Seven of these bolts lock a tool to a robot, 1,400 a year in all, each sliding 4.4 mm in a greased 12 H7 bore that points outward from the changer's axis. Radii are from that axis and heights from the bolt's own: when the cam has risen to the end of its stroke, the inner end rests on its 5.5° slope, which meets a 15° slope at radius 20.4, 3.9 mm above, and that a 45° one at radius 19.5, 7.1 mm above; with a tool on, the cam stops 2.8 mm lower, and the outer end's underside bears on a ring's cone, which rises outward at 49° to the bolt from an edge at radius 51.25, 6.5 mm below; and the bore supports the bolt out to radius 48.5. A return spring, 4 mm across, 13 long free and 6 fitted, works against an M4 screw that enters from above at radius 32.5 and ends 1.4 mm above the bolt's axis, and the worst loads are about 6 kN across the tip and 6 kN along the bolt.

A point contact would dent at these loads, so both ends copy what they touch. The tip is cut to the ring's 49° cone and bears on about 16 mm², at some 570 MPa. The heel has a hollow cone for each cam slope, with a rounded knee between the 5.5° and 15° ones. With a tool on, the 5.5° one is 0.8 mm larger in radius than the cam; the steeper ones, which carry less, have more.

The bolt is turned from 420 bar, milled soft, hardened, ground and hard-chromed, so that it doesn't gall in a stainless bore. At 11.94 mm before plating it keeps a sliding fit. The tip load acts about 4.4 mm outside the bore's support and bends the full round section to roughly 160 MPa.

A slot 19 mm long and 4.2 mm wide holds the return spring and some grease. The M4 screw in it also stops the bolt turning. It is long enough for the free spring and the screw together, so the screw can go in before the spring is compressed.

The model, in CadQuery:

```python
"""Bolt, along x at its distance from the changer's axis, with its own axis at z = 0 and its slot facing +z.

It is drawn with the cam at the end of its stroke. BOLT_Z and BOLT_KNEE_Z are heights over the plane where
robot and tool meet; GRIP_Z is measured from the same plane, but in the tool's frame, which is the other way up.
"""

from math import radians, tan
import cadquery as cq

BOLT_Z = 16.5
BOLT_D = 12
BOLT_PLAY = 0.06
BOLT_TIP_R = 53.7
RESERVE = 2.8  # with a tool on, the cam stops this much short of its end
DRAW_STROKE, LOCK_STROKE = 5.4, 6.2
DRAW_ANGLE, LOCK_TAPER, GRIP_ANGLE = 15, 5.5, 49  # the grip is the flank of an 82 degree cutter
DRAW_SLOPE, LOCK_SLOPE, GRIP_SLOPE = (tan(radians(a)) for a in (DRAW_ANGLE, LOCK_TAPER, GRIP_ANGLE))
CAM_NOSE_R = 16
CAM_KNEE_R = 20.4
CAM_DRAW_L = 3.2
BOLT_KNEE_Z, BOLT_CHAMFER = 14.2, 0.6  # the heel's knee, the tip's chamfer
KNEE_BLEND, HEEL_EASE = 5, 0.5  # rounding of the knee between 5.5 and 15 degrees; what the heel's radius has over the cam's at the end of the stroke
BOLT_KNEE_R = CAM_KNEE_R + LOCK_STROKE * LOCK_SLOPE
SLOT_FROM, SLOT_TO, SLOT_W, SLOT_DEPTH, SLOT_FLOOR_R = 23, 42, 4.2, 5.2, 0.5
RING_BORE_R = 51.25
RING_UNDERCUT_R = 55
GRIP_Z = -10  # where the ring's cone begins


def outline(points):
    """A closed sketch through points; a third number rounds that corner."""
    corners = [p[:2] for p in points]
    sketch = cq.Sketch().polygon([*corners, corners[0]])
    for x, y, radius in (p for p in points if len(p) == 3):
        sketch = sketch.vertices(cq.selectors.NearestToPointSelector((x, y, 0))).fillet(radius).reset()
    return sketch


def turned(points, axis_x):
    return (
        cq.Workplane("XZ")
        .placeSketch(outline(points))
        .revolve(360, (0, 0, 0), (0, 1, 0))
        .rotate((0, 0, 0), (0, 0, 1), 180)
        .translate((axis_x, 0, 0))
    )


RING_GRIP = [(RING_BORE_R, GRIP_Z), (RING_UNDERCUT_R, GRIP_Z - (RING_UNDERCUT_R - RING_BORE_R) * GRIP_SLOPE)]
BOLT_R, BOLT_KNEE, HEEL_END = (BOLT_D - BOLT_PLAY) / 2, BOLT_KNEE_Z - BOLT_Z, BOLT_D / 2 + 1
HEEL_X, HEEL_Z = BOLT_KNEE_R + (DRAW_STROKE - CAM_DRAW_L) * DRAW_SLOPE, BOLT_KNEE - DRAW_STROKE + CAM_DRAW_L
BOLT_HEEL = [(BOLT_KNEE_R - (HEEL_END - BOLT_KNEE) * LOCK_SLOPE, HEEL_END), (BOLT_KNEE_R, BOLT_KNEE, KNEE_BLEND), (HEEL_X, HEEL_Z), (HEEL_X + HEEL_Z + HEEL_END, -HEEL_END)]
HEEL_HOLLOW = [(x + HEEL_EASE, *rest) for x, *rest in BOLT_HEEL]
BOLT_GRIP, GRIP_AXIS_X = [(r, -z - BOLT_Z) for r, z in RING_GRIP], RESERVE * LOCK_SLOPE

slot = (
    cq.Workplane("XY", origin=((SLOT_FROM + SLOT_TO) / 2, 0, BOLT_D / 2))
    .slot2D(SLOT_TO - SLOT_FROM, SLOT_W)
    .extrude(-SLOT_DEPTH)
    .faces("<Z")
    .edges()
    .fillet(SLOT_FLOOR_R)
)
bolt = (
    cq.Workplane("XZ")
    .polyline([(CAM_NOSE_R, 0), (CAM_NOSE_R, BOLT_R), (BOLT_TIP_R - BOLT_CHAMFER, BOLT_R),
               (BOLT_TIP_R, BOLT_R - BOLT_CHAMFER), (BOLT_TIP_R, 0)])
    .close()
    .revolve(360, (0, 0, 0), (1, 0, 0))
    .cut(turned([*HEEL_HOLLOW, (0, -HEEL_END), (0, HEEL_END)], -HEEL_EASE))
    .cut(turned([*BOLT_GRIP, (RING_UNDERCUT_R, BOLT_GRIP[0][1])], GRIP_AXIS_X))
    .cut(slot)
)

result = bolt
```
